On a soldering robot's turning shaft, one small part has to trip the home switch and also stop the shaft before its cable winds up. It sits on a 14 mm collar under a belt pulley, on a 10 mm shaft with a flat 4 mm off the axis; seen from above at mid-travel the flat faces 180 degrees, the fixed light switch stands at 90 degrees with a 6 mm wide slot centred on a 28 mm radius, and a fixed 3 mm pin stands at 120 degrees on a 29.5 mm radius. Measured down from the collar's top, switch and pin begin at 1.3 mm and the slot's floor lies at 7.3 mm. The shaft works 150 degrees either way with up to 1.2 N m, and the switch must stay covered right up to the stop on its side, so that homing always knows which way to turn. We build 400 a year.

Switch and pin both lie below the seat, so a flat arm passes over them and a bent-down blade does both jobs. One piece of 1.2 mm galvanised sheet, laser-cut and bent once, is enough.

At mid-travel the arm points away from the pin. The blade is 16 mm wide, so its edge meets the pin at 161 degrees either way, 11 degrees beyond the working range. There the pin's centre lies level with the middle of the sheet, and the edge is struck squarely, with 1.2 / 0.028 = 43 N. The same width covers the switch from 134 degrees up to the stop.

The blade stands at 28 mm radius and reaches 5.3 mm below the seat: 4 mm into the slot, 2 mm off its floor. A D-shaped hole, 0.1 mm clear all round, sets the angle on the shaft's flat. The 18 mm disc round it is clamped between collar and pulley.

The part in build123d (millimetres):

```python
"""R flag."""

import math
from build123d import *

SHEET = 1.2
R_RANGE = (-150, 150)
R_FLAG_R = 28
R_FLAG_W = 16
JOURNAL_D = 10
SHAFT_FLAT = (16.5, 4)
PX = (1, 0, 0)
PY = (0, 1, 0)
PZ = (0, 0, 1)
CUT = Mode.SUBTRACT


def block(xs, ys, zs, mode=Mode.ADD):
    with Locations((min(xs), min(ys), min(zs))):
        Box(*(max(v) - min(v) for v in (xs, ys, zs)), align=Align.MIN, mode=mode)


def about(half, middle=0):
    return middle - half, middle + half


def rod(d, zs, at=((0, 0, 0),), mode=Mode.ADD):
    with Locations(*at), Locations((0, 0, sum(zs) / 2)):
        Cylinder(d / 2, abs(zs[1] - zs[0]), mode=mode)


def outline(points, r=0):
    """A sketch through corners (x, y) or (x, y, radius); r rounds those that give none."""
    with BuildSketch() as sketch:
        Polygon(*[p[:2] for p in points], align=None)
        radii = [p[2] if len(p) > 2 else r for p in points]
        for radius in sorted(set(radii) - {0}):
            corners = [p[:2] for p, own in zip(points, radii) if own == radius]
            fillet([v for v in sketch.vertices() if any(math.dist((v.X, v.Y), p) < 1e-4 for p in corners)], radius)
    return sketch.sketch


def rectangle(xs, ys, r=0):
    return outline([(xs[0], ys[0]), (xs[1], ys[0]), (xs[1], ys[1]), (xs[0], ys[1])], r)


def prism(sketch, span, axis="Z", mode=Mode.ADD):
    """Extrudes a sketch in (x, y) along Z, in (x, z) along Y, or in (y, z) along X."""
    plane, way = {"X": (Plane.YZ, PX), "Y": (Plane.XZ, PY), "Z": (Plane.XY, PZ)}[axis]
    extrude(Pos(Vector(way) * min(span)) * (plane * sketch), abs(span[1] - span[0]), dir=way, mode=mode)


def flange(start, along, out, width, leg, t=SHEET):
    """A square bend of inner radius t and its leg. start: on the sheet's outer face, where the bend begins; the leg rises along cross(along, out)."""
    with BuildSketch() as section:
        with Locations((0, 2 * t)):
            Circle(2 * t)
            Circle(t, mode=CUT)
        add(rectangle((0, 2 * t), (0, 2 * t)), mode=Mode.INTERSECT)
        add(rectangle((t, 2 * t), (2 * t, leg)))
    extrude(Plane(start, x_dir=out, z_dir=along) * section.sketch, width, dir=along)


bend = R_FLAG_R - 1.5 * SHEET
with BuildSketch() as d_hole:
    Circle(JOURNAL_D / 2 + 0.1)
    add(rectangle((SHAFT_FLAT[1] + 0.1, JOURNAL_D), about(JOURNAL_D)), mode=CUT)
with BuildPart() as part:
    rod(18, (0, SHEET))
    block((0, bend), about(R_FLAG_W / 2), (0, SHEET))
    flange((bend, -R_FLAG_W / 2, SHEET), PY, PX, R_FLAG_W, 6.5)
    prism(Rot(0, 0, 90 + R_RANGE[1]) * d_hole.sketch, (0, SHEET), mode=CUT)

result = part.part
```
